Our blower's motor cools itself with a fan on the rear end of its shaft. The fan draws room air, up to 40 °C, through a grille behind it. The air must leave at the rim and turn forward, along the motor's fins.

The shaft is 24 mm there. Its shoulder, 28 mm across, is zero; a circlip sits 26.1 mm behind it. A key, 8 mm wide and 18 mm long, stands up to 15 mm from the shaft's axis.

The fan cover is 254 mm across inside, and its rear wall is 55 mm behind the shoulder. A rubber seal ends 2 mm in front of the shoulder, so don't reach forward of zero.

Speed is 2,900 rpm. The direction reverses if an electrician swaps two phases, and the fan should still blow. We'll need 3,000 a year.

Nine plain radial blades move air the same way in either direction of turning, so swapped phases don't stop the cooling. They stand on the rear of a 210 mm disc. The disc blocks the way straight forward, so air leaves at the rim, where 22 mm remains to the cover. The blades reach 34 mm back, 21 mm short of the rear wall.

It is injection moulded in PA6-GF30: light on the shaft's end, with the glass fibre for stiffness at a rim speed of π × 0.21 × 2,900 / 60 = 32 m/s. The disc is 2.5 mm thick and the blades up to 2.6 mm, so these two cool evenly. All of it draws straight out of the mould.

The hub is 26 mm long and fills the space between shoulder and circlip. Its bore is reamed to 24.03 mm, since draft would leave it loose at one end. The keyway keeps its draft, from 8.5 to 8 mm wide, and the hub is thickened over it.

The part in build123d (millimetres):

```python
"""Fan."""

from math import radians, tan
from build123d import *

DRAFT = 1.5
FAN_R = 105
FAN_HUB_L = 26
FAN_BLADES = 9
FAN_D = 24
FAN_KEY = (8, 7, 18)
SQUARE = ((1, 1), (-1, 1), (-1, -1), (1, -1))


def outline(points):
    """A face through (x, y) corners; a third number rounds that corner."""
    with BuildSketch() as s:
        Polygon(*[p[:2] for p in points], align=None)
        for p in points:
            if len(p) > 2:
                fillet(s.vertices().sort_by_distance((*p[:2], 0))[0], p[2])
    return s.sketch


def turned(points):
    with BuildPart() as p:
        with BuildSketch(Plane.XZ):
            add(outline(points))
        revolve(axis=Axis.Z)
    return p.part


def drafted(sketch, root, tip, angle=DRAFT):
    """The sketch, drawn from z = root to z = tip and narrowing on the way."""
    neutral = Plane((0, 0, root), z_dir=(0, 0, tip - root))
    prisms = [Solid.extrude(Pos(Z=root) * face, (0, 0, tip - root)) for face in sketch.faces()]
    return Part(Compound([prism.draft(prism.faces().sort_by(Axis.Z)[1:-1], neutral, angle) for prism in prisms]).wrapped)


def peg(r, root, tip, angle=DRAFT):
    """A round boss or core pin that has the radius r at its tip."""
    return turned([(0, root), (r + abs(tip - root) * tan(radians(angle)), root), (r, tip), (0, tip)])


def fan_moulding():
    with BuildPart() as p:
        add(turned([(0, 0), (FAN_R, 0), (FAN_R - 0.1, 2.5), (15.8, 2.5, 1.5), (15.3, FAN_HUB_L), (0, FAN_HUB_L)]))
        add(drafted(outline([(7.3 * x, 4.3 * y - 14.3, 2) for x, y in SQUARE]), 1, FAN_HUB_L, 1))
        with PolarLocations(0, FAN_BLADES, 90):
            add(drafted(outline([(28, -1.3), (FAN_R - 1, -1.3), (FAN_R - 1, 1.3), (28, 1.3)]), 1, 34, 0.7))
        add(peg(FAN_D / 2 - 0.5, 0, FAN_HUB_L, 0.6), mode=Mode.SUBTRACT)
        add(drafted(outline([((FAN_KEY[0] / 2 + 0.25) * x, 3.5 * y - FAN_D / 2) for x, y in SQUARE]), 0, FAN_HUB_L, 0.55), mode=Mode.SUBTRACT)
    return p.part


with BuildPart() as p:
    add(fan_moulding())
    Hole(FAN_D / 2 + 0.015)

result = p.part
```
